- Keeps people and passing objects from pressing brake-release buttons on a robot by accident. A finger must still reach each button easily.
- Datum: the middle of the button row, on a flat upright panel.
- Six buttons in one vertical row, 17 mm apart. Each is 14 mm across and stands 3.5 mm out.
- M4 threads in the panel, 58 mm above and below the datum, for button-head screws 7.6 mm across, put in from outside.
- Room on the panel: 60 mm wide and 160 mm high.
- Knocks by hand or tool; dust and splashes; 5 to 45 °C.
- Yearly number: 1,000, from a small, simple tool.

A wrong press drops an arm, so the buttons lie at the bottom of a well. An oval collar, 136 × 48 mm and 24 mm high, stands round the row. A flat hand or a panel meets the rim about 20 mm before it reaches a button, while the 42 mm inner width admits a finger.

The floor is 3 mm thick and has a 104 × 22 mm window. The row is 99 mm long with its bezels, so all six buttons pass through. The two screws sit in the floor beyond the window's ends, inside the collar.

At 1,000 a year a small two-plate mould pays, and ABS takes knocks indoors. The shape opens in one direction without slides. The sides have 1° of draft, and the wall thins from 3 mm at the floor to 2.2 mm at the rim. A 1 mm radius strengthens the inner corner.

The model, in FreeCAD:

```python
"""Button guard, drawn lying down: the panel's face is z = 0, z points out of it, and the upright button row runs along y."""

import math

import FreeCAD as App
import Part
from FreeCAD import Vector

CLEARANCE = {3: 3.4, 4: 4.5, 5: 5.5, 6: 6.6, 8: 9, 10: 11, 12: 13.5, 16: 17.5}


def mirrored(points):
    return [*points, *[(u, -v) for u, v in points if v]]


GUARD_SCREWS = mirrored([(0, 58)])
GUARD = (136, 48, 24)  # length, width, height
GUARD_WALL, GUARD_DRAFT = 3, 1
GUARD_WINDOW = (104, 22)  # lets a finger down onto the buttons


def slot(length, width, z=0):
    """Outline of a slot along y, centred on the z axis."""
    r = width / 2
    c = length / 2 - r
    a, b = Vector(r, -c, z), Vector(r, c, z)
    d, e = Vector(-r, c, z), Vector(-r, -c, z)
    return Part.Wire([
        Part.LineSegment(a, b).toShape(),
        Part.Arc(b, Vector(0, c + r, z), d).toShape(),
        Part.LineSegment(d, e).toShape(),
        Part.Arc(e, Vector(0, -c - r, z), a).toShape(),
    ])


length, width, height = GUARD
draft = 2 * height * math.tan(math.radians(GUARD_DRAFT))  # over both sides

part = Part.makeLoft(
    [slot(length, width), slot(length - draft, width - draft, height)], True, True
)

inner_length, inner_width = length - 2 * GUARD_WALL, width - 2 * GUARD_WALL
cavity = Part.makeLoft(
    [
        slot(inner_length, inner_width, GUARD_WALL),
        slot(inner_length + draft, inner_width + draft, GUARD_WALL + height),
    ],
    True,
    True,
)
part = part.cut(cavity)

floor_edges = [e for e in part.Edges if all(abs(v.Z - GUARD_WALL) < 1e-4 for v in e.Vertexes)]
part = part.makeFillet(GUARD_WALL / 3, floor_edges)

openings = [Part.Face(slot(*GUARD_WINDOW)).extrude(Vector(0, 0, GUARD_WALL))]
for x, y in GUARD_SCREWS:
    openings.append(Part.makeCylinder(CLEARANCE[4] / 2, GUARD_WALL, Vector(x, y, 0)))
part = part.cut(openings)

result = part
Part.show(result)
```
